A small floor-running drive unit is pulled by two struts, one on each side of its hull. They turn on journals that need a stiff mount under the hull. The hull is a folded tray of 2 mm aluminium, 160 mm wide, with its underside 29.5 mm above the floor.

The pivot axis runs across the unit, 23.5 mm above the floor. Each journal is a sleeve of 10 mm outside diameter and 5.5 mm bore, seated square on a face flush with the hull's side, so the two faces are 160 mm apart. The sleeve is 10 mm long with its head, and an M5 x 20 screw holds it. In a skewed hit against a wall, one journal takes 400 N about 4 mm outboard of its face. The mount itself must stay at least 15 mm above the floor. The floor gets mopped. Twenty a year.

The axis lies 6 mm below the hull, so a bar 12 mm square, welded flat against the underside, has its own centre exactly on the axis. Its lower face is then 17.5 mm above the floor. One bar right across keeps both journals in line, which two separate blocks would leave to the welder.

It is aluminium 6061-T6, because it must be welded to an aluminium tray. Square stock is sawn a little too long, its ends are milled square to 160 mm as seats for the sleeves, and each end is drilled and tapped M5 for the screw that holds the sleeve. The 12 mm face supports the whole end of the 10 mm sleeve and leaves 3.5 mm of wall beside the thread.

The 400 N acts only 4 mm out, a moment of 1.6 N m, which the clamped sleeve passes into the end face. The thread is 12 mm deep, and the screw enters it by 20 - 10 = 10 mm, a full 2 diameters, since welding heat softens this alloy. The bar is powder coated together with the hull, with the threads plugged and both end faces masked whole, since paint under a clamped sleeve would creep and loosen its screw.

The part in build123d (millimetres):

```python
"""Pivot bar. Welded across under the hull, it carries the journals of the struts. The origin is its middle, on the pivot axis, 23.5 above the floor"""

import math
from build123d import *

HULL_W = 160
PIVOT_BAR = 12
PIVOT_TAP = (5, 12, 15)
PITCH = {3: 0.5, 4: 0.7, 5: 0.8, 6: 1, 10: 1.5}
SIDES = (-1, 1)


def blind_thread(d, thread, depth):
    """A tapped hole down from z = 0, with the drill's point."""
    core = (d - PITCH[d]) / 2
    with BuildPart() as hole:
        with BuildSketch(Plane.XZ):
            Polygon((0, 0), (0, -depth - core * math.tan(math.radians(31))), (core, -depth), (core, -thread), (d / 2, -thread), (d / 2, 0), align=None)
        revolve(axis=Axis.Z)
    return hole.part


with BuildPart() as bar:
    Box(HULL_W, PIVOT_BAR, PIVOT_BAR)
    with Locations(*[Location((s * HULL_W / 2, 0, 0), (0, s * 90, 0)) for s in SIDES]):
        add(blind_thread(*PIVOT_TAP), mode=Mode.SUBTRACT)

result = bar.part
```
